Two ring magnets turn with a servo motor's shaft: one drives a tachometer, the other tells position sensors where the rotor stands. This hub carries both. Depths are from its front face.

- Shaft: 16.96 diameter, with a shoulder at 0 and a nut at 40. A 5 x 5 x 20 key stands 10.5 high from the axis, from depth 8 to 28.
- Tachometer magnet: six poles, 31 bore, 39 outside, depth 10 to 22.
- Sensor magnet: six poles, 27 bore, 39 outside, depth 32 to 39.
- Both are bonded, need a return path for their flux, and are fitted from the rear.
- In front, the hub turns in a fixed 39 hole that ends at depth 4.
- 3,000 rpm; the torque is only the magnets' drag and inertia.

The magnets need iron behind them, so the hub is steel. The load is slight, which allows free-cutting 11SMnPb30, turned from bar in one piece.

A 35 collar, 10 long, sets the tachometer magnet's depth and clears the fixed hole by 2 mm all round. Behind it the seat is 30.9, which leaves 0.05 mm of glue on each side. At depth 32 it steps down to 26.9; the step locates the sensor magnet, and the larger magnet passes over the smaller seat on its way in.

The bore is 17 and the hub 40 long, so the nut clamps it from face to face. The keyway runs right through, since it is broached. It is 5.04 wide and reaches 10.8 from the axis, 0.3 above the key. The thinnest wall, at its corners under the sensor magnet, is 2.4 mm.

CAD program (OpenSCAD, mm):

```openscad
// Tacho hub.

$fn = 96;

GLUE = 0.05;  // bond line
LEAD = 0.5;  // lead-in chamfer
REAR_BEARING_AT = 306;
HUB_BORE = 17;
HUB_L = 40;
HUB_COLLAR_D = 35;
HUB_COLLAR_L = 10;
TACHO_MAGNET_BORE = 31;
SENSOR_MAGNET_BORE = 27;
SENSOR_MAGNET_AT = 358;
FREE_FIT = 0.04;
HUB_AT = REAR_BEARING_AT + 20;
TACHO_KEY_W = 5;
TACHO_KEY_H = 5;
TACHO_KEY_FLOOR = HUB_BORE / 2 - 3;
KEY_PLAY = 0.3;
eps = 0.01;

module half_section() {
    bore = HUB_BORE / 2;
    collar = HUB_COLLAR_D / 2;
    first = TACHO_MAGNET_BORE / 2 - GLUE;
    second = SENSOR_MAGNET_BORE / 2 - GLUE;
    step = SENSOR_MAGNET_AT - HUB_AT;

    outside = [
        [collar - LEAD, 0], [collar, LEAD],
        [collar, HUB_COLLAR_L], [first, HUB_COLLAR_L],
        [first, step - LEAD], [first - LEAD, step],
        [second, step], [second, HUB_L - LEAD], [second - LEAD, HUB_L]
    ];
    inside = [
        [bore + LEAD, HUB_L], [bore, HUB_L - LEAD],
        [bore, LEAD], [bore + LEAD, 0]
    ];
    polygon(concat(outside, inside));
}

module keyway() {
    width = TACHO_KEY_W + FREE_FIT;
    translate([0, -width / 2, -eps])
        cube([TACHO_KEY_FLOOR + TACHO_KEY_H + KEY_PLAY, width, HUB_L + 2 * eps]);
}

difference() {
    rotate_extrude() half_section();
    keyway();
}
```
